- Open front half of a toy robot's gearbox; a lid closes it at y = 0. 200,000 a year.
- Datum: mid-plane x = 0, floor z = 0, front −y, in mm.
- Three 2 mm shafts along y at z = 58, 70.5 and 83 reach forward to y = −14.5, −17.2 and −16.6. The middle one stands still. Wheels are 20.6 across.
- Motor: can 20.4 by 15.4, 25.1 long, axis upright at y = −7.1, lower face at z = 97.4, a boss 6.15 across on either end, tags on the upper end out to x = ±7.8.
- Its pinion drives a crown wheel on the top shaft, with the disc's front at y = −11.1 and its hub's end at −14.3. The wheel may back away by less than 0.1.
- A 3 mm upright spindle leaves below. Inside, it carries a mitre gear, whose hub is 6 across and ends at z = 47.4. A washer at z = 37 pushes up with 3.1 N.
- Beside the lid, between z = 55.9 and 69.1, hip pins move at x = ±14.7 and beyond. The ends of the springs that grip them swing in to x = ±12.9.
- The body's screw posts meet it at y = −16.3, x = ±15.8, z = 77 and 113.
- The lid's four 2.3 mm tapping screws enter 6.4 mm deep, at x = ±11, z = 48.6 and at x = ±14.2, z = 87.
- Everything is laid in from the rear.

The springs on the hip pins leave 25.8 mm beside the lid, and the wheels need 20.6. I make the case 24.6 mm wide, like the lid, with 1.4 mm walls. It is a deep tray in ABS, injection moulded, with its bearings moulded in. At toy speeds, greased steel in plastic is enough.

The turning shafts get 2.15 mm bores, and the fixed one a close hole. Two of the shafts reach past the front wall at y = −16.3, so bosses stand out there to close their bores.

The pinion pushes the crown wheel forward, and the teeth would ride out of mesh. A boss in front of its hub and a pad in front of its rim stop it after 0.05 mm.

The motor stands on a rib with a seat for its boss, open toward the lid so that it drops in. The spindle's nose is split at the seam for the same reason, and its lower end takes the washer's push. Four ears reach out to the body's posts, above the hip pins. Inside corners are rounded with 0.75 mm, except where the motor's can lies.

The model, in CadQuery:

```python
"""Gearbox case."""

import math
import cadquery as cq

WALL = 1.5
DRAFT, BOSS_DRAFT, PIN_DRAFT = 1, 0.7, 0.6
SHUT_DRAFT = 3  # on notches and steps, where cavity and core shut on each other
CORNER_R = 0.75
LEAD = 0.4
PILOT_D = 1.9
CLEAR_D = 2.5
BOSS_D = 4.6
PLAY = 0.2
RIB = 1.2
MODULE = 0.5
PINION_TEETH = 10
WHEEL_TEETH = 40
CENTRES = MODULE * (PINION_TEETH + WHEEL_TEETH) / 2
MITRE_Z = 58
IDLER_Z, CAM_Z = MITRE_Z + CENTRES, MITRE_Z + 2 * CENTRES
SHAFT_D = 2
RUN_D = 2.15
SPINDLE_D = 3
SECOND_Y = -13.7
THIRD_Y = -11.1
CROWN_Y = -11.1
CROWN_INNER = 7.9
SLEEVE_D = 3.8
CROWN_FRONT = -14.3
CROWN_FLOAT = 0.05
CROWN_PAD_W = 5
CASE_R = 12.3
CASE_WALL = 1.4
CASE_FLOOR = -14.9
CASE_Y = CASE_FLOOR - CASE_WALL
MOTOR_Y, MOTOR_Z = -7.1, 97.4
MOTOR_D = 20.4
MOTOR_FLATS = 15.4
MOTOR_LENGTH = 25.1
MOTOR_BOSS_D = 6.15
MOTOR_TAG = (7.6, 1.7)
CASE_SCREWS, CASE_MOUNTS, MOUNT_W = [(11, 48.6), (14.2, 87)], [(15.8, 77), (15.8, 113)], 6.4
NOSE_D = 6.4
NOSE_Z = 37
NOSE_TOP = 47.1
IDLER_FRONT = -17.2
CAM_SHAFT_FRONT = -16.6
MITRE_SHAFT_FRONT = -14.5
BEARING_FLOOR = 1.2
MOTOR_END = MOTOR_Z + MOTOR_LENGTH
ARC_MID = 1 - math.sqrt(0.5)  # from a square corner to the middle of its rounding, per radius


def slope(angle):
    return math.tan(math.radians(angle))


def pair(places):
    """Each place on the left and on the right."""
    return [(way * x, *rest) for x, *rest in places for way in (1, -1)]


def drafted(outline, depth, draft):
    """An outline drawn toward the front; it narrows by draft."""
    wire = outline.val()
    front = wire.offset2D(-depth * slope(draft), "intersection")[0].translate((0, -depth, 0))
    return cq.Workplane(obj=cq.Solid.makeLoft([wire, front]))


def rod(x, z, d, start, stop, draft=0):
    """A round along Y that is d across at start, and widens by draft."""
    plane = cq.Plane(origin=(x, start, z), xDir=(0.6, 0, 0.8), normal=(0, stop - start, 0))
    length = abs(stop - start)
    if draft:
        solid = cq.Solid.makeCone(d / 2, d / 2 + length * slope(draft), length)
    else:
        solid = cq.Solid.makeCylinder(d / 2, length)
    return cq.Workplane(obj=solid.moved(plane.location))


def mouth(z, d, y):
    """The chamfer at the mouth of a bore that runs from y toward the front."""
    return rod(0, z, d + 2 * (LEAD + 0.1), y + 0.1, y - LEAD - 0.1, -45)


def rib(x, z, width, height, start, draft):
    """From start into the floor; it widens by draft."""
    depth = start - (CASE_FLOOR - 0.5)
    grow = 2 * depth * slope(draft)
    return (
        cq.Workplane("XZ", origin=(x, start, z))
        .rect(width, height)
        .workplane(offset=depth)
        .rect(width + grow, height + grow)
        .loft()
    )


def case_outline(grow=0):
    half = CASE_R + grow
    top, bottom = MOTOR_END + CASE_WALL + PLAY + grow, MITRE_Z - CASE_R - grow
    small, large = 1.8 + grow, CASE_R - 0.5 + grow
    s, l = small * ARC_MID, large * ARC_MID
    return (
        cq.Workplane("XZ")
        .moveTo(small - half, top)
        .threePointArc((s - half, top - s), (-half, top - small))
        .lineTo(-half, bottom + large)
        .threePointArc((l - half, bottom + l), (large - half, bottom))
        .lineTo(half - large, bottom)
        .threePointArc((half - l, bottom + l), (half, bottom + large))
        .lineTo(half, top - small)
        .threePointArc((half - s, top - s), (half - small, top))
        .close()
    )


def ear_outline(x, z, y, grow=0):
    root, tip = CASE_R - CASE_WALL - CORNER_R - grow, x + 3 + grow
    low, high = z - MOUNT_W / 2 - grow, z + MOUNT_W / 2 + grow
    r = 3 + grow
    m = r * ARC_MID
    return (
        cq.Workplane("XZ", origin=(0, y, 0))
        .moveTo(root, low)
        .lineTo(tip - r, low)
        .threePointArc((tip - m, low + m), (tip, low + r))
        .lineTo(tip, high - r)
        .threePointArc((tip - m, high - m), (tip - r, high))
        .lineTo(root, high)
        .close()
    )


def mount_pad(x, z):
    """On the wall behind each ear; a pad leans the other way, for the core, and is rounded into its ear."""
    section = [
        (CASE_R - 1, 0),
        (CASE_R + 0.1, 0),
        (CASE_R + 0.3, CASE_FLOOR),
        (CASE_R + 2, CASE_FLOOR),
        (CASE_R + 2, CASE_FLOOR - LEAD),
        (CASE_R - 1, CASE_FLOOR - LEAD),
    ]
    pad = (
        cq.Workplane("XY", origin=(0, 0, z - MOUNT_W))
        .polyline(section)
        .close()
        .extrude(2 * MOUNT_W)
        .edges(cq.selectors.NearestToPointSelector((CASE_R + 0.3, CASE_FLOOR, z)))
        .fillet(CORNER_R)
    )
    depth = 1 - CASE_FLOOR
    steel = drafted(ear_outline(x, z, 1, depth * slope(SHUT_DRAFT)), depth, SHUT_DRAFT)
    return pad.intersect(steel)


def case_room():
    """Below and above the rib that the motor stands on. The corners are rounded, but for the two in which the ends of the motor's can lie."""
    room = drafted(case_outline(-CASE_WALL), -CASE_FLOOR, BOSS_DRAFT)
    room = room.cut(rib(0, MOTOR_Z - RIB / 2 - 0.2, 2 * CASE_R, RIB, 0, 0.55))
    gears, motor = room.solids("<Z"), room.solids(">Z")
    flat = motor.intersect(
        cq.Workplane("XY").box(MOTOR_FLATS, 2, 2).translate((0, CASE_FLOOR, MOTOR_END))
    )
    sides = gears.faces(">Z").edges("not(<Y or >Y)")
    gears = gears.faces("<Y").edges().add(sides).fillet(CORNER_R)
    motor = motor.faces("<Y").edges("not <Z").fillet(CORNER_R)
    return [gears, motor, flat]


def motor_notches():
    """The seat of the motor's lower boss, and the notch for its upper boss and tags; both are open to the lid."""
    seat = MOTOR_BOSS_D / 2 + 0.05
    notches = []
    for half, z, depth, radius, draft in (
        (seat, MOTOR_Z, seat, seat - 0.1, BOSS_DRAFT),
        (MOTOR_TAG[0] + 1.4, MOTOR_END + 1, seat + 0.3, 1, SHUT_DRAFT),
    ):
        low = MOTOR_Y - depth
        wide = half + (1 - low) * slope(draft)
        notches.append(
            cq.Workplane("XY", origin=(0, 0, z - 2))
            .polyline([(-half, low), (half, low), (wide, 1), (-wide, 1)])
            .close()
            .extrude(4)
            .edges("|Z and <Y")
            .fillet(radius)
        )
    return notches


def spindle_bore():
    """With a flat seat for the mitre's hub."""
    bore_r, seat_r = (SPINDLE_D + RUN_D - SHAFT_D) / 2, SPINDLE_D / 2 + WALL + 0.3
    return (
        cq.Workplane("XZ")
        .polyline([
            (0, NOSE_Z - 1),
            (bore_r, NOSE_Z - 1),
            (bore_r, NOSE_TOP),
            (seat_r, NOSE_TOP),
            (seat_r, NOSE_TOP + 2),
            (0, NOSE_TOP + 2),
        ])
        .close()
        .revolve(360, (0, 0, 0), (0, 1, 0))
    )


# Shell, nose and mounts
case = drafted(case_outline(), -CASE_Y, BOSS_DRAFT).faces("<Y").edges().fillet(CASE_WALL)
nose = (
    cq.Workplane("XY", origin=(0, 0, NOSE_Z))
    .moveTo(-NOSE_D / 2, 0)
    .threePointArc((0, -NOSE_D / 2), (NOSE_D / 2, 0))
    .close()
    .extrude(NOSE_TOP - 0.5 - NOSE_Z)
)
case = case.union(nose)
for x, z in CASE_MOUNTS:
    ear = ear_outline(x, z, CASE_FLOOR).extrude(CASE_WALL)
    case = case.union(ear).union(ear.mirror("YZ"))
for p in pair(CASE_SCREWS):
    case = case.union(rod(*p, BOSS_D, -9, 0, BOSS_DRAFT))
for x, z in CASE_MOUNTS:
    pad = mount_pad(x, z)
    case = case.union(pad).union(pad.mirror("YZ"))
for z, end in ((CAM_Z, CAM_SHAFT_FRONT), (IDLER_Z, IDLER_FRONT)):
    case = case.union(rod(0, z, BOSS_D, end - BEARING_FLOOR, CASE_Y + 0.5))

# Room for the gears and the motor
for room in case_room():
    case = case.cut(room)

# Ribs and bearings inside
for x, z in pair([(MOTOR_D / 2 + 0.8, MOTOR_Z + 4), (MOTOR_D / 2 + 0.8, MOTOR_END - 5)]):
    case = case.union(rib(x, z, 1.3, RIB, 0, 0.55))
case = (
    case.union(rod(0, MITRE_Z, SLEEVE_D + 0.1, THIRD_Y - PLAY, CASE_FLOOR - 0.5, DRAFT))
    .union(rod(0, IDLER_Z, BOSS_D, SECOND_Y - PLAY, CASE_FLOOR - 0.5))
    .union(rod(0, CAM_Z, BOSS_D, CROWN_FRONT - CROWN_FLOAT, CASE_FLOOR - 0.5))
    .union(rib(0, CAM_Z + CROWN_INNER + 0.3, CROWN_PAD_W, RIB, CROWN_Y - CROWN_FLOAT, DRAFT))
)

# Bores for the shafts
case = (
    case.cut(rod(0, MITRE_Z, RUN_D, THIRD_Y, MITRE_SHAFT_FRONT - PLAY, -PIN_DRAFT))
    .cut(rod(0, IDLER_Z, SHAFT_D + 0.04, IDLER_FRONT - PLAY / 2, SECOND_Y, 0.55))
    .cut(rod(0, CAM_Z, RUN_D, 0, CAM_SHAFT_FRONT - PLAY))
)
for z, y in ((MITRE_Z, THIRD_Y - PLAY), (IDLER_Z, SECOND_Y - PLAY), (CAM_Z, CROWN_FRONT - CROWN_FLOAT)):
    case = case.cut(mouth(z, RUN_D, y))

for notch in motor_notches():
    case = case.cut(notch)
case = case.cut(spindle_bore())

# Screw holes
for p in pair(CASE_SCREWS):
    case = case.cut(rod(*p, PILOT_D, 0, -9, -PIN_DRAFT))
for p in pair(CASE_MOUNTS):
    case = case.cut(rod(*p, CLEAR_D, CASE_FLOOR + 1, CASE_Y - 1))

result = case
```
